A changeover relay switches 5 A at 250 V AC in each of its two poles, and each pole needs one moving contact that works on both faces: 4,000,000 a year, in unsealed air at 55 °C around the relay. It is carried by a bronze spring 0.25 mm thick and 2.4 wide, in a 1.3 mm hole on the spring's centreline, and swings between two fixed domed contacts, 2.4 mm across, whose faces are 2.2 mm apart at their crowns. The spring presses it on either one with only 0.2 to 0.25 N while it tilts slightly and wipes, and the open side must stand 1,000 V AC.

With so little force the contact material must conduct well, so I use fine silver. The piece is a rivet headed from wire. Its 1.2 mm shank passes through the spring's hole, and riveting swells it there and forms the second face.

Both heads are 2.4 mm across, the full width of the spring, and 0.7 mm high. With the spring between them the contact is 0.7 + 0.25 + 0.7 = 1.65 mm thick, which leaves 2.2 − 1.65 = 0.55 mm of open gap.

Each face is domed by 0.25 mm, a radius of about 3 mm, so it touches near its middle even when the spring tilts it. One head holds 2.6 mm³, or 2.3 mm of the 1.2 mm wire. That is 1.9 diameters, short enough to upset without buckling. Wear and welding at 5 A are to be tested.

CAD program (build123d, mm):

```python
"""Moving contact."""

from build123d import *

CONTACT_D = 2.4
CONTACT_H = 0.7
CONTACT_DOME = 0.25
CONTACT_SHANK = 1.2
BLADE_T = 0.25


def contact_head():
    """A domed head standing on z = 0."""
    rim = (CONTACT_D / 2, CONTACT_H - CONTACT_DOME)
    with BuildPart() as head:
        with BuildSketch(Plane.XZ):
            with BuildLine():
                Polyline((0, CONTACT_H), (0, 0), (CONTACT_D / 2, 0), rim)
                TangentArc((0, CONTACT_H), rim, tangent=(1, 0))
            make_face()
        revolve()
    return head.part


with BuildPart() as contact:
    with Locations((0, 0, BLADE_T / 2)):
        add(contact_head())
    mirror(about=Plane.XY)  # the second face is formed in riveting
    Cylinder(CONTACT_SHANK / 2, BLADE_T)

result = contact.part
```
